This plate closes the top of a drone's front frame and carries two circuit boards. 100 a year. Positions are in mm from the aircraft's centre: x to either side, y forward.

- It lies on five 41.3 mm square tubes and takes M5 bolts at (0; 296, 322, 350), (±86.0, 355.6), (±119.7, 360.3), (±153.3, 365.1), (±147, 310) and (±147, 235).
- M3 board posts: (±26; 258, 358) and (±80; 205, 243).
- One board has pairs of soldering pads at (0, 265), (±39, 302) and (±46, 340), from which leads drop into the frame. The first pair lies across, the others lengthwise, about 20 mm apart. The pair at 39 left stays empty here: the same board, turned round, serves the rear frame and uses it there.
- Cable looms pass in 22 mm grommets at 92 left, 280 forward, and 100 right, 228 forward.
- M4 screws below, with 7.6 mm heads, are driven from above at (±46, 254).
- Rotors lift the three arm tubes with up to 194 N each, at (0, 880) and (±900, 470); a second plate lies beneath the tubes.
- The cover leaves 172 mm to each side and 398 mm forward.
- Outdoors, spray.

The side arms' tubes are the worst case. This plate and the lower one hold a tube's bending moment as a pair of forces in their planes: 194 N x 788 mm / 41.3 mm = 3.7 kN, or 1.23 kN on each of its three bolts. On 1.52 mm sheet that is 162 MPa of bearing pressure. I choose 6061-T6, laser-cut flat and anodised. With no folds, the harder alloy causes no trouble.

The outline is 335 mm wide and ends 388 mm forward, inside the cover. Five windows, 32 x 20 mm with 6 mm corners, open under the pairs of pads, so leads drop straight through without touching an edge. Eight M3 clinch nuts take the board posts, which can then be screwed in from above with the frame closed. Two 9 mm holes let the M4 screws and their driver through.

The model, in FreeCAD:

```python
"""Front upper deck. Forward is -y, and +x is the aircraft's left. z = 0 is the underside, which lies on the tubes."""

import math
import FreeCAD as App
import Part
from FreeCAD import Vector

X, Y = Vector(1, 0, 0), Vector(0, 1, 0)
BOTH = (-1, 1)
FRONT, REAR = BOTH
SHEET = 1.52
BOX = 41.275
CLEAR = {5: 5.5}


def block(xs, ys, zs, corner=0):
    """A block between two x, two y and two z, with its upright corners rounded."""
    return slab([(xs[0], ys[0]), (xs[1], ys[0]), (xs[1], ys[1]), (xs[0], ys[1])], min(zs), abs(zs[1] - zs[0]), corner)


def slab(outline, z, thickness, corner=0):
    points = [Vector(x, y, z) for x, y in outline]
    plan = Part.Face(Part.makePolygon(points + points[:1]))
    solid = plan.extrude(Vector(0, 0, thickness))
    if corner:
        uprights = [e for e in solid.Edges if abs(e.CenterOfMass.z - z - thickness / 2) < 0.01]
        solid = solid.makeFillet(corner, uprights)
    return solid


def both_sides(half):
    """A closed outline from its half on +x."""
    return [*half, *[(-x, y) for x, y in reversed(half)]]


def grid(x, y):
    return [(a * x, b * y) for a in BOTH for b in BOTH]


def holes(places, d):
    return [Part.makeCylinder(d / 2, SHEET, Vector(x, y, 0)) for x, y in places]


CLINCH_HOLE = {3: 4.2}
GROMMET_HOLE = 22
SIDE_X, SIDE_Y, END_Y = 900, 470, 880  # rotor axes
FRONT_SWEEP = 8
FRONT_ARM = {"fold": 581, "stub": 220, "bolts": (12, 46, 80)}
END_ARM = {"fold": 452, "stub": 111, "bolts": (12, 38, 66)}

# kind, x, y, angle
ARMS = [
    (END_ARM, 0, -END_Y, -90),
    (FRONT_ARM, SIDE_X, -SIDE_Y, -FRONT_SWEEP),
    (FRONT_ARM, -SIDE_X, -SIDE_Y, 180 + FRONT_SWEEP),
]
FORK_SHOULDER = 33
RAIL_X = 147
RAIL_OUT = RAIL_X + BOX / 2
RAIL_BOLT_Y, RAIL_PORT_Y = 310, 280
LEG_Y, LEG_BOLT = -205, 30
POWER_Y = 308
POWER_POSTS = grid(26, 50)
CONTROL_Y = -224
CONTROL_POSTS = grid(80, 19)
LOOM_HOLE = (92, RAIL_PORT_Y)
DROP_HOLE = (-100, -228)
UPPER_DECK = [(RAIL_OUT, -197), (RAIL_OUT, -376), (120, -388)]
ARM_PADS = [(Vector(0, 43, 0), X), (Vector(46, -32, 0), Y), (Vector(-46, -32, 0), Y)]
FEED_PADS = [(Vector(side * 39, 6, 0), Y) for side in BOTH]
LEAD_WINDOWS = [(at.x, POWER_Y - at.y, *((32, 20) if step.x else (20, 32))) for at, step in ARM_PADS + FEED_PADS]
PUMP_Y, HANGER_SCREWS = -288, [(side * 46, 34) for side in BOTH]


def board_posts():
    posts = [(x, FRONT * POWER_Y + y) for x, y in POWER_POSTS]
    return posts + [(x, CONTROL_Y + y) for x, y in CONTROL_POSTS]


def deck_bolts():
    stubs = []
    for kind, x, y, angle in ARMS:
        a = math.radians(angle)
        for bolt in kind["bolts"]:
            along = bolt - kind["stub"] - FORK_SHOULDER - kind["fold"]
            stubs.append((x + along * math.cos(a), y + along * math.sin(a)))
    return stubs + [(side * RAIL_X, FRONT * RAIL_BOLT_Y) for side in BOTH]


def leg_bolts():
    return [(side * RAIL_X, LEG_Y + FRONT * LEG_BOLT) for side in BOTH]


def deck_grommets():
    return [(LOOM_HOLE[0], FRONT * LOOM_HOLE[1]), DROP_HOLE]


deck = slab(both_sides(UPPER_DECK), 0, SHEET, 5)
cuts = []
for x, y, wide, long in LEAD_WINDOWS:
    cuts.append(block((x - wide / 2, x + wide / 2), (FRONT * y - long / 2, FRONT * y + long / 2), (0, SHEET), 6))
cuts += holes(deck_bolts() + leg_bolts(), CLEAR[5])
cuts += holes(deck_grommets(), GROMMET_HOLE)
cuts += holes([(x, PUMP_Y + y) for x, y in HANGER_SCREWS], 9)  # lets the M4 screws below and their driver through
cuts += holes(board_posts(), CLINCH_HOLE[3])

result = deck.cut(cuts)
Part.show(result)
```
